Please design the base of a small desktop robot arm. It is fixed to a wooden board and carries the holder of the servo that turns the arm.

Datum: the vertical turning axis and the board's surface.
- The holder sits on a level face 29 mm above the board. Its foot reaches 14.7 mm behind the axis and 10.8 mm in front.
- Three M3 screws hold it, on a 14 mm circle about the axis: left, right and behind. Their nuts go underneath, and a spanner must reach them.
- M3 screws also hold the base to the board.
- Other kit pieces should bolt on anywhere sensible. Their pattern is an 8 mm bore with four M3 holes on a 14 mm circle.

A jammed arm tips the base with up to 1.63 N m in any direction, plus about 6 N of weight. Room on the board is 100 x 50 mm. Indoor use; 10,000 a year.

The nuts under the seat decide the form: a channel lying on one flange, open at the front, with 25 mm between flanges for a spanner. A closed box would shut them in.

It is stamped from 2 mm 5052-H32, with both flanges bent at a 2 mm inside radius, which this alloy takes. At 10,000 a year the die pays.

The channel is 90 mm long, 42 deep and 29 high, inside the room given. The turning axis lies 32 mm from the web's outer face, so the upper flange works as a cantilever. Tipping and weight add up to 1.63 + 6 × 0.031 = 1.82 N m. If only 40 mm of the 90 mm length works, that gives 1820 / (40 × 2² / 6) = 68 MPa, well below yield.

Three hole patterns, 35 mm apart, repeat on both flanges and the web, so one piercing layout serves the holder, the board and other kits. The flanges' free corners are rounded to 5 mm for the hands.

CAD program (CadQuery, mm):

```python
"""Base channel. The board's surface is z = 0 and the web's outer face y = 0; the turning axis stands at x = 0, y = 32."""

import math
import cadquery as cq

SHEET = 2
BEND = 2  # inside radius, one thickness
M3_HOLE = 3.2
CLUSTER_BORE = 8
CLUSTER_CIRCLE = 14  # the four M3 holes round each bore
CHANNEL_LENGTH = 90
CHANNEL_DEPTH = 42
CHANNEL_HEIGHT = 29
CHANNEL_CORNER = 5
CHANNEL_PITCH = 35
CHANNEL_ROW = 32  # clusters in the flanges, from the web
CHANNEL_SPARE_PITCH = 28


def polar(radius, angle):
    return radius * math.cos(math.radians(angle)), radius * math.sin(math.radians(angle))


CLUSTER = [polar(CLUSTER_CIRCLE / 2, a) for a in (0, 90, 180, 270)]


def cluster(plane, centres, bore=CLUSTER_BORE):
    """The hole pattern of all brackets: a bore with four M3 holes round it."""
    return (
        cq.Workplane(plane)
        .pushPoints(centres)
        .circle(bore / 2)
        .pushPoints([(x + dx, y + dy) for x, y in centres for dx, dy in CLUSTER])
        .circle(M3_HOLE / 2)
    )


depth, height, t = CHANNEL_DEPTH, CHANNEL_HEIGHT, SHEET
columns = (-CHANNEL_PITCH, 0, CHANNEL_PITCH)

inside = (
    cq.Workplane("XY", origin=(0, t, t))
    .box(CHANNEL_LENGTH, depth, height - 2 * t, centered=(True, False, False))
    .edges("|X and <Y")
    .fillet(BEND)
)
channel = (
    cq.Workplane("XY")
    .box(CHANNEL_LENGTH, depth, height, centered=(True, False, False))
    .edges("|X and <Y")
    .fillet(BEND + t)
    .cut(inside)
    .edges("|Z and >Y")
    .fillet(CHANNEL_CORNER)
)

flange_holes = (
    cluster("XY", [(x, CHANNEL_ROW) for x in columns])
    .pushPoints([(x, CHANNEL_ROW + CLUSTER_CIRCLE / 2) for x in (-CHANNEL_SPARE_PITCH / 2, CHANNEL_SPARE_PITCH / 2)])
    .circle(M3_HOLE / 2)
    .extrude(height)
)
web_holes = cluster("XZ", [(x, height / 2) for x in columns]).extrude(-t)

result = channel.cut(flange_holes).cut(web_holes)
```
